On each side of a flapping robot, a link drives a wing through an M4 screw that spans the open space between them. The two flat strips face each other 20.1 mm apart. Two of these spacers, end to end on the screw, must fill that space and leave 0.1 mm free so that the link can turn. A lock nut behind the wing holds the screw and is set to leave another 0.1 mm between the link and the screw's head. The same spacer goes into other builds, so one long piece instead of two is not wanted.

The screw carries the drive force. The spacer only keeps the strips apart and square as the link rocks about once every two seconds. The strips are 9.4 mm wide, and the spacer shouldn't stick out past them. Children thread it on by hand. It runs dry against anodised aluminium. Four go into each kit, 40,000 a year.

Two spacers in 20.1 mm with 0.1 mm free makes each one 10 mm long. It slides on aluminium without grease and carries almost no load, so plain moulded nylon is enough. Nylon does grow as it takes up moisture, by about 0.6% in room air. That is 0.12 mm over the pair, which uses up the 0.1 mm between the strips. With the 0.1 mm under the screw's head, 0.08 mm of play is left and the link still turns. If it binds, the lock nut is backed off a little.

The outside is 7 mm in diameter, inside the 9.4 mm strips. The bore is 4.2 mm at its narrow end, which passes an M4 screw freely.

Both surfaces are drafted 0.6° the same way. Over 10 mm the outside shrinks to 6.8 mm at one end while the bore opens to 4.4 mm at the other, so the wall stays at 1.3 mm throughout and cools evenly. The narrow mouth of the bore has a 0.3 mm lead-in to guide the screw. That still leaves a flat ring 1 mm wide at the smaller end to bear on its neighbour.

CAD program (build123d, mm):

```python
"""Long spacer."""

from math import radians, tan
from build123d import *

HOLE = 4.2  # passes M4
SPACER_D = 7
LONG_SPACER = 10
LEAD_IN = 0.3  # at the bore's narrow mouth
FINE_DRAFT = 0.6
ON_BASE = (Align.CENTER, Align.CENTER, Align.MIN)
UNDER = (Align.CENTER, Align.CENTER, Align.MAX)
length = LONG_SPACER

with BuildPart() as part:
    with BuildSketch():
        Circle(SPACER_D / 2)
    extrude(amount=length, taper=FINE_DRAFT)
    Cone(HOLE / 2 + length * tan(radians(FINE_DRAFT)), HOLE / 2, length, align=ON_BASE, mode=Mode.SUBTRACT)
    with Locations((0, 0, length)):
        Cone(HOLE / 2 - LEAD_IN, HOLE / 2 + LEAD_IN, 2 * LEAD_IN, align=UNDER, mode=Mode.SUBTRACT)

result = part.part
```
